This rail closes the top of a bathroom vanity's frame at the front, over two doors and under a stone counter. Measure from its mid-length and from the counter's underside.

1. It joins two posts, 60 mm square and 642 mm apart, flush with their front faces and tops.
2. The counter lies on it and can load it with 900 N at mid-span.
3. The doors' top edges are 51 mm below the counter and must swing free.
4. Two corner blocks are screwed to its rear face, 253 mm each side of the middle and 12.5 mm down. A door stop is screwed there too, 20 mm each side and 32 mm down. All use 4 mm wood screws that reach 20 mm into the rail.
5. No fixing may show at the front. The room is damp.
6. Yearly need: 1,000.

Between the counter and the doors there are 51 mm. I take 48 and leave a 3 mm gap. At 25 mm thick, planed oak then sees 900 x 642 / 4 / (25 x 48² / 6) = 15 MPa, even if the stone gives no help, and sags about 2 mm. That is far from breaking.

The screws also argue for 25 mm. They reach 20 mm in, so the 2.8 mm pilots are 21 mm deep and leave 4 mm of unbroken oak at the front.

Each end takes two 8 mm dowels, hidden once glued, in holes 21 mm deep and 18 mm apart. One would let the rail twist when the door stop is pushed. The rail is a plain sawn length, with its long edges rounded to 1 mm, and all its holes are bored in a jig.

The part in CadQuery (millimetres):

```python
"""Front top rail."""

import cadquery as cq

WIDTH = 762
POST = 60
LONG = WIDTH - 2 * POST
RAIL_H, RAIL_R = 48, 1
RAIL_T = 25
TONGUE = 6
GROOVE_DEEP = TONGUE + 1
BLOCK_L = 120
BLOCK_T = 25
EAR_L = 34
BLOCK_SCREW = BLOCK_L - EAR_L / 2
STOP_SCREW_X = 20
STOP_SCREW_UP = 16
PILOT = 2.8
PILOT_DEEP = 21
DOWEL_D, DOWEL_L, DOWEL_PITCH = 8, 40, 18
DOWEL_DEEP = DOWEL_L / 2 + 1
TOP_DOWELS = [(RAIL_T / 2, (RAIL_H + GROOVE_DEEP + s * DOWEL_PITCH) / 2) for s in (-1, 1)]


def rail(length, width, height, dowels):
    """Along x, with its outer face on y = 0 and its underside on z = 0."""
    body = (
        cq.Workplane("XY")
        .box(length, width, height, centered=(True, False, False))
        .edges("|X")
        .fillet(RAIL_R)
    )
    for s in (-1, 1):
        holes = (
            cq.Workplane("YZ", origin=(s * length / 2, 0, 0))
            .pushPoints(dowels)
            .circle(DOWEL_D / 2)
            .extrude(-s * DOWEL_DEEP)
        )
        body = body.cut(holes)
    return body


def block_pilots(length):
    return [(s * (length / 2 + POST - RAIL_T - BLOCK_SCREW), RAIL_H - BLOCK_T / 2) for s in (-1, 1)]


FRONT_PILOTS = block_pilots(LONG) + [(s * STOP_SCREW_X, STOP_SCREW_UP) for s in (-1, 1)]

pilot_holes = (
    cq.Workplane("XZ", origin=(0, RAIL_T, 0))
    .pushPoints(FRONT_PILOTS)
    .circle(PILOT / 2)
    .extrude(PILOT_DEEP)
)

result = rail(LONG, RAIL_T, RAIL_H, TOP_DOWELS).cut(pilot_holes)
```
